Design the outer tube of an expulsion fuse holder. It insulates between two metal ferrules and must contain the gas burst when a fault of up to 12.5 kA is cleared.

- Inside it lies an arc-quenching liner, 19.95 mm outside, bonded over the full length.
- The upper ferrule has a socket, 26.3 mm bore and 62 deep, that ends at a shoulder; a 17.5 mm bore runs on through it for the fuse link. The lower ferrule is a sleeve, 26.3 mm bore and 39 long, open at its far end. Their mouths face each other, 667 mm apart. Both are bonded.
- A 4 mm rivet crosses each ferrule at right angles to the tube, 13.5 mm off the tube's axis, on opposite sides. They lie 28 mm inside the upper mouth and 30 mm inside the lower one, and must lock the tube if the bond fails.
- Gas must leave beyond the lower ferrule, not against its metal edge.
- Sun, rain and salt. 3,000 a year.

Gas pressure loads the wall mainly round the hoop and the tube must insulate, so glass-epoxy with wound fibres suits it. It is sawn to length, notched and painted against sun.

The bore is 20 mm, which leaves a thin resin film round the liner. The outside is 26 mm, so the ferrules have 0.15 mm of glue all round and the wall is 3 mm. Whether that holds the burst at 12.5 kA has to be tested.

The length is 62 + 667 + 39 plus 2 mm that stand out of the lower ferrule, so that the gas leaves past its edge: 770 mm.

The rivets don't go through the tube. Each lies in a round-bottomed notch milled across the outside, 1.5 mm deep. Half the wall remains there, the bore stays smooth, and the rivet still blocks the tube from sliding. The notches are 34 mm from the upper end and 11 mm from the lower.

CAD program (FreeCAD, mm):

```python
"""Fuse tube, along +x from its upper end at x = 0.

UPPER_X and LOWER_X are the ferrules' mouths, measured from the middle of the whole cutout.
"""

import FreeCAD as App
import Part
from FreeCAD import Vector

TUBE_D = 26
TUBE_BORE = 20
UPPER_X = -284
LOWER_X = 383
LOWER_L = 39
TUBE_PROUD = 2
SOCKET = 62
TUBE_X = UPPER_X - SOCKET
TUBE_L = LOWER_X + LOWER_L + TUBE_PROUD - TUBE_X
KEY_D = 4
KEY_Z = 13.5
UPPER_KEY = -28
LOWER_KEY = 30


def pipe(d, bore, length):
    outer = Part.makeCylinder(d / 2, length, Vector(0, 0, 0), Vector(1, 0, 0))
    inner = Part.makeCylinder(bore / 2, length, Vector(0, 0, 0), Vector(1, 0, 0))
    return outer.cut(inner)


NOTCHES = [(UPPER_X + UPPER_KEY - TUBE_X, -KEY_Z), (LOWER_X + LOWER_KEY - TUBE_X, KEY_Z)]

tube = pipe(TUBE_D, TUBE_BORE, TUBE_L)
for x, z in NOTCHES:
    tube = tube.cut(Part.makeCylinder(KEY_D / 2, 2 * TUBE_D, Vector(x, -TUBE_D, z), Vector(0, 1, 0)))

result = tube
Part.show(result)
```
